- Half of a landing leg on a camera drone; two such plates, 38 mm apart, make a leg.
- Datum: the camera's roll axis; X outward, H up. The ground is at H -102.
- At the top it laps on a centre plate, with M3 screws at X 86, H 169 and X 96, H 199.
- A roller axle with an M3 end is at X 66, H 155.6, and must shift 0.4 mm to be set.
- M3 spacers tie the pair at X 157, H 154; X 180, H 88; X 207, H 54; and X 219, H -41.
- A skid rod, 8 mm across, passes at X 223, H -93. A rubber collar on it, 17.5 mm across, should meet the ground before the plate does.
- The camera swings within 138 mm of the datum.
- Landing: 250 N upward at the rod, with 1 m/s of drift along it.
- 800 a year; legs get broken and replaced.

Drift bends this plate across its thickness, and that is the hard case. I choose 3 mm G10, which bears about 340 MPa in bending, and rout it. A flat plate held by screws is also quick to replace.

The leg runs from the lap outward and down to the rod, and keeps at least 141 mm from the datum, clear of the swinging camera. Large radii, 120 mm inside and 260 mm outside, spread the bending where the leg turns down. It tapers towards the foot, as the moment from the rod falls. Four round windows of 44, 30, 21 and 13 mm follow the taper and save mass without sharp corners.

The rod's hole is 8.1 mm. There 250 N presses with only 10 MPa. The tip ends at H -99.5, so it stays 2.5 mm off the ground and the rubber lands first. The roller's hole is 3.8 mm, which gives its screw the 0.4 mm of setting.

The model, in FreeCAD:

```python
"""Leg plate."""

import FreeCAD as App
import Part
from FreeCAD import Vector
import math

THICK = 3
M3_CLEAR = 3.2
M3_SET = 3.8  # a hole in which a screw slides 0.4 each way, to set the roller
SKID_X = 223
SKID_H = -93
SKID_D = 8
LEG = ((88, 216, 3), (116, 216, 6), (208, 105, 260), (231.5, -99.5, 7), (214, -99.5, 7), (173, 57, 120), (104, 131, 120), (38, 136, 1.5), (60, 163, 30), (89, 183, 12))  # x, height, corner radius
LEG_WINDOWS = ((126, 149, 44), (165, 108, 30), (184, 68, 21), (195, 35, 13))  # x, height, diameter
LEG_SPACERS = ((157, 154), (180, 88), (207, 54), (219, -41))
LAP_SPACERS = ((86, 169), (96, 199))
YOKE_R = 162
ROLLER_D = 14
HIGH_ROLLER_ANGLE = 23


def polar(radius, angle):
    return radius * math.cos(math.radians(angle)), radius * math.sin(math.radians(angle))


def from_top(radius, angle):
    return polar(radius, 90 - angle)


HIGH_ROLLER = from_top(YOKE_R + ROLLER_D / 2, HIGH_ROLLER_ANGLE)


def rounded(corners):
    """A polygon from (x, y, corner radius)."""
    points = [Vector(x, y, 0) for x, y, radius in corners]
    arcs = []
    for i, (x, y, radius) in enumerate(corners):
        corner = points[i]
        back = (points[i - 1] - corner).normalize()
        ahead = (points[(i + 1) % len(points)] - corner).normalize()
        half = back.getAngle(ahead) / 2
        reach = radius / math.tan(half)
        inward = (back + ahead).normalize()
        middle = corner + inward * (radius / math.sin(half) - radius)
        arcs.append((corner + back * reach, middle, corner + ahead * reach))

    edges = []
    for i, (start, middle, end) in enumerate(arcs):
        edges.append(Part.LineSegment(arcs[i - 1][2], start).toShape())
        edges.append(Part.Arc(start, middle, end).toShape())
    return Part.Face(Part.Wire(edges))


def holes(points, diameter):
    return [Part.makeCylinder(diameter / 2, THICK + 2, Vector(x, y, -1)) for x, y in points]


leg = rounded(LEG).extrude(Vector(0, 0, THICK))

cutters = []
for x, h, diameter in LEG_WINDOWS:
    cutters += holes([(x, h)], diameter)
cutters += holes([*LAP_SPACERS, *LEG_SPACERS], M3_CLEAR)
cutters += holes([HIGH_ROLLER], M3_SET)
cutters += holes([(SKID_X, SKID_H)], SKID_D + 0.1)

result = leg.cut(cutters)
Part.show(result)
```
